- Presses the middle of a pump's rubber diaphragm on to its drive, from the chamber side.
- Datum: the disc's face on the rubber, z into the chamber.
- Below: a matching disc with a 14 mm spigot, which comes through the rubber and meets this face.
- One M3 countersunk screw on the axis holds the stack. Its head may not stand out.
- Rubber: gripped flat out to 10.5 mm radius, free beyond. It bends up and down with a 4.5 mm stroke and must not bend tighter than 8 mm radius.
- Chamber at the top of the stroke: flat roof at z = 3.05 mm, out to 10.7 mm radius, then a cone falling at 32°.
- As little air as possible may remain there.
- Drive: a connecting rod without a slideway, 29.4 mm from crank pin to the middle of the rubber. The disc rocks with it, up to 4.4° each way at mid-stroke, and is level at the top and bottom.
- Force 56 N, 53 strokes a second; 1,000 a year.

Air left above the disc expands on the next stroke and limits the vacuum, so the disc should fill the chamber without touching. At 2.5 mm thick it stops 0.55 mm below the roof. Just before and after the top it is still tilted by over 1°, which lifts one side of its flat top 0.13 mm higher, so about 0.4 mm stays clear. Its back slopes at the chamber's own 32°, from a flat top of 10.4 mm radius to the rim.

The face is flat out to 10.5 mm. From there to the 13 mm rim it curves away on an 8 mm radius, rising 0.4 mm, so the free rubber rolls on to it and finds no edge. A 0.5 mm land remains between this curve and the cone.

The screw's head sinks into a 6.8 mm countersink, which leaves about 0.65 mm of straight hole beneath.

Every surface is round about one axis, so the disc is turned from 6061 bar. Aluminium is light enough for something that reverses over a hundred times a second.

The part in build123d (millimetres):

```python
"""Clamp disc. Its cone follows the chamber, to keep the dead volume small."""

import math
from build123d import *

CSK_D = 6.8  # seat of an ISO 10642 M3 head
GRIP_R = 10.5
ROLL_R = 8
DISC_R = 13
CLAMP_T = 2.5
DISC_EDGE = 0.9
DISC_HOLE = 3.1
DISC_RISE = ROLL_R - math.sqrt(ROLL_R ** 2 - (DISC_R - GRIP_R) ** 2)
CHAMBER_SLOPE = 32
CLAMP_TOP_R = DISC_R - (CLAMP_T - DISC_EDGE) / math.tan(math.radians(CHAMBER_SLOPE))


def disc_section(back):
    """Half a disc that grips the diaphragm on z = 0; outside GRIP_R its face curves away, toward its back."""
    rim = (DISC_R, math.copysign(DISC_RISE, back[-1][1]))
    with BuildSketch(Plane.XZ) as section:
        with BuildLine():
            Polyline(rim, *back, (0, 0), (GRIP_R, 0))
            TangentArc((GRIP_R, 0), rim, tangent=(1, 0))
        make_face()
    return section.sketch


with BuildPart() as disc:
    revolve(disc_section([(DISC_R, DISC_EDGE), (CLAMP_TOP_R, CLAMP_T), (0, CLAMP_T)]))
    with Locations((0, 0, CLAMP_T)):
        CounterSinkHole(DISC_HOLE / 2, CSK_D / 2, counter_sink_angle=90)

result = disc.part
```
